The dust bin of a small robot vacuum has an upright filter before its air outlet. This frame carries the fleece and is lifted out for cleaning. Heights are from the bin's floor, in mm.
- Fleece: 1 thick, bonded to the frame's dirty side over its whole area.
- Rails: 65.8 apart at their backs, with a groove of 2.7 for frame and fleece, both at the floor; their draft widens the groove to 3.3 at the rim. They cover about 3.2 at each side, and a sill covers the lowest 2.5.
- Nubs: one on each dirty-side rail, about 20 high. At the floor it stands 0.5 into the groove.
- The bin's rim is at 33.4. On the clean side a rib of the lid reaches down to 31.6.
- About 12 is free behind the frame on the clean side.
- Air: 1.25 l/s, with up to 300 Pa across a clogged filter.
- Fingers must get hold of it without touching the dirt.
- 200,000 a year.

The pressure asks little: 300 Pa on 65.6 x 33.2 mm is 0.65 N. The frame only has to stay flat, seal at its edges and leave the fleece open. ABS moulds flat and bonds well to fleece.

It is 1.6 thick, so with 1 mm of fleece the groove leaves 0.1 of play at the floor and 0.7 at the rim. The nubs take it up at the foot: they press up to 0.4 into the fleece and hold the frame against the clean-side rails. Higher up, the air pushes it there. The border is 3.5 wide, just more than rails and sill cover, so no open fleece is lost behind them. Bars of 1.6 divide the rest into six panes of 18.5 x 12.3 mm, which keep the fleece from bulging. They leave about 1,360 mm², and the air passes at 0.9 m/s.

A tab 14 wide and 7 long stands out on the clean side, for two fingers. It sits 2 below the frame's top edge, so the lid's rib passes over it with about 0.4 to spare.

The mould's gate is at the end of that tab. Its stub then cannot hold the frame off the rails or the lid.

The model, in CadQuery:

```python
"""Filter frame, drawn lying flat: x is its width and y its height, both from its middle, so the bin's floor is at y = -16.6.
z = 0 is its clean side; the fleece lies on the other, at z = 1.6. The constants ending in _Z are heights above the floor of the room."""

import cadquery as cq

WALL = 1.2
DRAFT = 1
PLAY = 0.2
HEIGHT = 55
DECK_Z = HEIGHT - WALL
DUCT_Z = 13.8
SCROLL_FLOOR_Z = DUCT_Z + WALL
GASKET_T = 3
SQUEEZE = 0.9
BIN_T = 1
BAY_T = 1
BAY_Z = SCROLL_FLOOR_Z
BAY_FLOOR_Z = BAY_Z + BAY_T
BIN_Z, BIN_LID_Z = BAY_FLOOR_Z + GASKET_T - SQUEEZE, DECK_Z - 0.3
BIN_FLOOR_Z, BIN_RIM_Z = BIN_Z + BIN_T, BIN_LID_Z - BIN_T
FILTER_L = 65.6
FILTER_H = BIN_RIM_Z - BIN_FLOOR_Z - PLAY
FRAME_T = 1.6
FRAME_BORDER, PULL_L = 3.5, 7
PULL_AT = (0, FILTER_H / 2 - FRAME_BORDER + 0.8)  # the filter's pull tab, on its frame

bar = 1.6
pane_l, pane_h = (FILTER_L - 2 * FRAME_BORDER - 2 * bar) / 3, (FILTER_H - 2 * FRAME_BORDER - bar) / 2

panes = (
    cq.Workplane("XY")
    .rarray(pane_l + bar, pane_h + bar, 3, 2)
    .rect(pane_l, pane_h)
    .extrude(FRAME_T)
    .edges("|Z")
    .fillet(1)
)

# pull tab, on the clean side
pull = (
    cq.Workplane("XY", origin=(*PULL_AT, 0))
    .workplane(invert=True)
    .rect(14, 1.3)
    .extrude(PULL_L, taper=DRAFT)
)

frame = (
    cq.Workplane("XY")
    .rect(FILTER_L, FILTER_H)
    .extrude(FRAME_T)
    .edges("|Z")
    .fillet(0.5)
    .cut(panes)
    .union(pull)
)

result = frame
```
